- Base of a walking toy's foot. It carries wheels, a one-way pawl and the leg's two links. Datum: floor under the leg's axis; (back, up) in mm.
- Axles, 2 mm, turning: (−37.5, 6) and (21.6, 4).
- Wheels of 8 mm, 14.4 mm each side of the middle in front and 18.4 mm behind, with hubs 3.4 mm inward. Front roller 12 mm, with its ratchet from 6.6 mm on the robot's left to 2.8 mm on its right, on both feet.
- Pins, 2 mm, 18 mm long to ISO 2338 (17.5 to 18.5 mm), fixed: links at (7, 22) and (−12, 22), pawl at (−27, 11.8). All three hubs are 14 mm wide.
- Foot shell: comes down from above with blades that close whatever is open upward. Its rebate runs from −46.7 to 26.3, 35 mm wide at the toe and 46 mm at the heel, with its ledge 6.5 up. Its two screw bosses end 8.8 up on the middle line, 19.4 mm ahead of the datum and 15.3 mm behind it; their 2.2 mm screws have heads 4.2 mm across and 1.8 mm high.
- Load: 16 N on one foot.
- Nothing but wheels may touch a hard floor.
- 200,000 a year.

Five shafts have to go in quickly, so none is threaded through a hole. Each drops into a notch that is open at the top, and the foot shell's blades shut it in. The notches also draw straight out of the tool, where cross holes would need side cores.

The base is a 1.3 mm plate of ABS, 5.2 mm above the floor. Two walls rise from it 7.2 mm each side of the middle, which leaves the 14 mm hubs 0.2 mm a side at the links, and 0.1 mm at the pawl, where draft has thickened the walls. They are 1.3 mm thick at the top and thicken round each pin. If one pin took all 16 N, the thin wall alone would see 16/(2 × 2 × 1.3) = 3 MPa.

Pin notches are 2.1 mm wide and keep the pins in place with 0.1 mm of play, without gripping them; axle notches are 2.3 mm and let the axles turn. The pin notches are 18.6 mm long, because 18.4 mm would be 0.1 mm too short for the longest pin of 18.5 mm. The shortest, 17.5 mm, still reaches 1 mm into the far wall when it lies against one end. Its chamfer takes about 0.35 mm of that, so 0.65 mm bears, and that wall then sees 8/(2 × 0.65) = 6 MPa. The rear axle lies lower than the plate, so it runs in a trough that still clears the floor by 1.75 mm.

Windows let wheels and roller through. Two screws from below, with sunk heads, hold the shell.

The part in CadQuery (millimetres):

```python
"""Sole."""

import math
import cadquery as cq

WALL, LIMB_WALL = 1.5, 1.2
DRAFT = 1
RIB_DRAFT = 0.6
PLAY = 0.2  # between mouldings that move
CLEAR = 2.4
TUNNEL, TUNNEL_OUT = 4.6, 6.8  # the wells in which the screw heads lie
ANKLE_Y = 22
HIP, FOLLOWER = 7, -12  # lever and follower stand behind and ahead of the centre of mass, so the weight takes up the play of both
LINK_HUB = 7
WELT = [(-48.2, 0), (27.8, 0), (27.5, 7.7, 0.6), (-47.9, 8.2, 0.6)]
FOOT_HALF = 21.6
FOOT_TAPER = 4.6
WHEEL_D = 8
WHEEL_W = 1.6
WHEEL_HUB = 3.4
TYRE_D = 12
TYRE_W = 5.6
AXLES = {"front": ((-37.5, TYRE_D / 2), 14.4), "rear": ((21.6, WHEEL_D / 2), 18.4)}  # place and half track; the toe stands on its tyre, and its wheels only catch a tilt
SOLE_Z, SOLE_TOP, SOLE_SCREWS, SOLE_BOSS = 5.2, 6.5, [(-19.4, 0), (15.3, 0)], 8.8
PAWL_AT = (-27, 11.8)
RATCHET_W = 3.8
FOOT_PINS, FOOT_PIN, CHEEK = [(HIP, ANKLE_Y), (FOLLOWER, ANKLE_Y), PAWL_AT], 18, LINK_HUB + PLAY


def tan(degrees):
    return math.tan(math.radians(degrees))


def pad(x0, x1, y0, y1, z0, z1, draft=DRAFT, at=None):
    """A drafted block that narrows from z0 to z1. The outline holds at z0, or at the height at."""
    low, high = (2 * (z - (z0 if at is None else at)) * tan(draft) for z in (z0, z1))
    length, width = abs(x1 - x0), abs(y1 - y0)
    return (
        cq.Workplane("XY", origin=((x0 + x1) / 2, (y0 + y1) / 2, z0))
        .rect(length - low, width - low)
        .workplane(offset=z1 - z0)
        .rect(length - high, width - high)
        .loft(ruled=True)
    )


def across(points, half=40):
    """A side view, extruded to both sides."""
    return cq.Workplane("XZ").polyline(points).close().extrude(half, both=True)


def sole_plan(inset):
    """The rebate in the welt at its top, where the sole lies, moved inward by inset."""
    toe, heel = WELT[3][0] + LIMB_WALL + inset, WELT[2][0] - LIMB_WALL - inset
    side = FOOT_HALF - 0.5 - inset / math.cos(math.radians(FOOT_TAPER))
    corners = [(x, s * (side + x * tan(FOOT_TAPER))) for x, s in ((toe, -1), (heel, -1), (heel, 1), (toe, 1))]
    return cq.Sketch().polygon(corners + corners[:1]).vertices().fillet(0.8 - inset)


def sole_skin():
    """The sole carries the axles and pins in notches."""
    front, _ = AXLES["front"]
    first, last = (at[0] for at in SOLE_SCREWS)
    skin = (
        cq.Workplane("XY")
        .placeSketch(
            sole_plan(0.15 - SOLE_TOP * tan(DRAFT)),
            sole_plan(0.15).moved(cq.Location(cq.Vector(0, 0, SOLE_TOP))),
        )
        .loft(ruled=True)
    )

    wall = across([
        (PAWL_AT[0] - 3.4, 6),
        (PAWL_AT[0] - 2.6, PAWL_AT[1] + 1),
        (FOLLOWER - 5, PAWL_AT[1] + 1),
        (FOLLOWER - 2.7, ANKLE_Y + 1),
        (HIP + 2.7, ANKLE_Y + 1),
        (HIP + 5, 13),
        (last + 0.8, SOLE_BOSS),
        (last + 1, 6),
    ])
    for s in (-1, 1):
        skin = skin.union(wall.intersect(pad(-40, 30, s * CHEEK, s * (CHEEK + 1.3), 5, 25, 0.5, at=ANKLE_Y + 1)))

    for x, z in FOOT_PINS:
        rib = across([(x - 0.9, 6), (x + 0.9, 6), (x + 0.75, z + 1), (x - 0.75, z + 1)])
        for s in (-1, 1):
            buttress = (
                cq.Workplane("YZ", origin=(x, 0, 0))
                .polyline([
                    (s * (CHEEK + 0.5), 6),
                    (s * (CHEEK + 2 + z / 5), 6),
                    (s * (FOOT_PIN / 2 + 1.4), z + 1),
                    (s * (CHEEK + 0.5), z + 1),
                ])
                .close()
                .extrude(2, both=True)
            )
            skin = skin.union(rib.intersect(buttress))

    for x in (first, last):
        skin = skin.union(pad(x - 0.65, x + 0.65, -CHEEK - 0.5, CHEEK + 0.5, 6, SOLE_BOSS - 0.1))
    for x, y in SOLE_SCREWS:
        high = SOLE_BOSS - 6
        boss = cq.Solid.makeCone(TUNNEL_OUT / 2, TUNNEL_OUT / 2 - high * tan(DRAFT), high, cq.Vector(x, y, 6))
        skin = skin.union(cq.Workplane(obj=boss))
    skin = skin.union(pad(front[0] - 2.3, front[0] + 2.3, -12, 12, 6, front[1] + 1.7))

    for (x, z), track in AXLES.values():
        notch = across([(x - 1.2, 15), (x - 1.15, z - 1.15), (x + 1.15, z - 1.15), (x + 1.2, 15)], track)
        skin = skin.cut(notch.edges("|Y and <Z").fillet(1.1))
    for x, z in FOOT_PINS:
        notch = across(
            [(x - 1.3, z + 2), (x - 1.05, z + 0.4), (x - 1.05, z - 1), (x + 1.05, z - 1), (x + 1.05, z + 0.4), (x + 1.3, z + 2)],
            FOOT_PIN / 2 + 0.3,  # long enough for the longest pin of ISO 2338
        )
        skin = skin.cut(notch.edges("|Y and <Z").fillet(1))

    for (x, z), track in AXLES.values():
        for s in (-1, 1):
            skin = skin.cut(pad(
                x - WHEEL_D / 2 - 0.4, x + WHEEL_D / 2 + 0.8,
                s * (track - WHEEL_HUB - PLAY), s * (track + WHEEL_W / 2 + 0.6),
                -1, 9, -RIB_DRAFT, at=z,
            ))
    return skin.cut(pad(
        front[0] - TYRE_D / 2 - 0.4, front[0] + TYRE_D / 2 + 0.4,
        -TYRE_W / 2 - RATCHET_W - 0.4, TYRE_W / 2 + 0.4,
        -1, 9, -RIB_DRAFT, at=SOLE_Z,
    ))


def sole_core():
    """All that lies below the sole, with the wells and holes of its screws."""
    core = cq.Workplane("XY", origin=(0, 0, SOLE_Z - 100)).box(600, 600, 100, centered=(True, True, False))
    for x, y in SOLE_SCREWS:
        well = (
            cq.Workplane("XZ", origin=(x, y, 0))
            .polyline([
                (0, 0),
                (TUNNEL / 2 + 0.05, 0),
                (TUNNEL / 2, SOLE_BOSS - WALL),
                (CLEAR / 2, SOLE_BOSS - WALL),
                (CLEAR / 2, SOLE_BOSS + 1),
                (0, SOLE_BOSS + 1),
            ])
            .close()
            .revolve(360, (0, 0, 0), (0, 1, 0))
        )
        core = core.union(well)
    # troughs
    for (x, z), track in AXLES.values():
        trough = across([(x - 2.4, 8), (x - 2.25, z - 2.25), (x + 2.25, z - 2.25), (x + 2.4, 8)], track - 1)
        core = core.cut(trough.edges("|Y and <Z").fillet(2))
    return core


skin = sole_skin()
core = sole_core()

result = skin.cut(core)
```
